- Datum in mm: a plug body's rear face at x 0, forward positive, on the cable's axis.
- Purpose: keep an 8 mm signal cable from bending sharply where it enters the body, and stop it twisting there. A separate anchor takes the straight pull.
- Cable: woven sleeve 8.0 across, ending at x −3; bare braid 7.2 across from x −2 to 3.
- Body: two halves that close on the axis. The entry bore is 9.2; inside it lies a groove from x 1.1 to 3.2, 14.2 wide and 5.6 high.
- A handle beneath leaves a window 14 wide, back to x −18.5. The room is 5.3 above the axis and 5.8 below.
- 0 to 70 °C, handled often. Quantity: 150,000 a year.

A soft sleeve that grips the cable along its length spreads the bend, so this is plasticised PVC moulded straight on the cable end. It covers 12.5 mm of the woven sleeve and then closes on the braid.

Outside, it is an ellipse of 12.8 by 10.6 mm. That leaves 2.4 mm of plastic at the sides and 1.3 mm above and below, and clears the handle's window by 0.6 mm a side.

A 9.2 mm neck fills the body's entry. Round its front end, a flat flange of 13 by 5.4 mm lies in the groove with 0.1 mm above and below, so the cable can turn only about 1 degree before the flange stops it. The mould parts on the cable's axis, and the flange has 1.5 degrees of draft both ways. The flange is also the place for the gate, since the body hides it.

CAD program (OpenSCAD, mm):

```openscad
// Strain relief. The origin lies 5.8 below the brief's datum, which is on the cable's axis; x is the same, and z points up.

$fn = 96;

EDGE_R = 0.4;
IN_DRAFT = 1.5;
AXIS = 5.8; // height of the cable's axis above the origin
CABLE_D = 8;
BOOT_W = 12.8;
BOOT_H = 10.6;
BOOT_X = -15.5;
SLEEVE_END = -3;
BRAID_D = 7.2;
NECK_D = 9.2;
FLANGE_X = 1.3;
FLANGE_END = 3;
FLANGE_W = 13;
FLANGE_H = 5.4;
eps = 0.01;

// Turns a profile of [radius, x] points about the x axis.
module revolve_x(points) {
    rotate([0, 90, 0])
        rotate_extrude()
            polygon(points);
}

// The cable where the plug grips it: the woven sleeve ends under the strain relief, and the braid runs on.
module cable_stub() {
    revolve_x([
        [0, BOOT_X - eps],
        [CABLE_D / 2, BOOT_X - eps],
        [CABLE_D / 2, SLEEVE_END],
        [BRAID_D / 2, SLEEVE_END + 1],
        [BRAID_D / 2, FLANGE_END + eps],
        [0, FLANGE_END + eps],
    ]);
}

module boot() {
    translate([BOOT_X - eps, 0, 0])
        rotate([90, 0, 90])
            linear_extrude(eps - BOOT_X)
                scale([BOOT_W / BOOT_H, 1])
                    circle(d = BOOT_H);
}

// draft on both ends
module ends() {
    rotate([90, 0, 0])
        linear_extrude(2 * BOOT_W, center = true)
            polygon([
                [BOOT_X, 0],
                [BOOT_X + 0.2, -BOOT_H],
                [-0.25, -BOOT_H],
                [-0.05, 0],
                [-0.25, BOOT_H],
                [BOOT_X + 0.2, BOOT_H],
            ]);
}

module neck() {
    revolve_x([
        [0, -1],
        [NECK_D / 2, -1],
        [NECK_D / 2, FLANGE_END - 0.2],
        [0, FLANGE_END - 0.1],
    ]);
}

// Widest at mid-height, with draft towards the top and the bottom.
module flange() {
    hull()
        for (x = [FLANGE_X + EDGE_R, FLANGE_END - EDGE_R],
             y = [-1, 1] * (FLANGE_W / 2 - EDGE_R),
             side = [0, 1])
            translate([x, y, 0])
                mirror([0, 0, side])
                    cylinder(h = FLANGE_H / 2, r1 = EDGE_R, r2 = EDGE_R - FLANGE_H / 2 * tan(IN_DRAFT));
}

translate([0, 0, AXIS])
    difference() {
        union() {
            intersection() {
                boot();
                ends();
            }
            neck();
            flange();
        }
        cable_stub();
    }
```
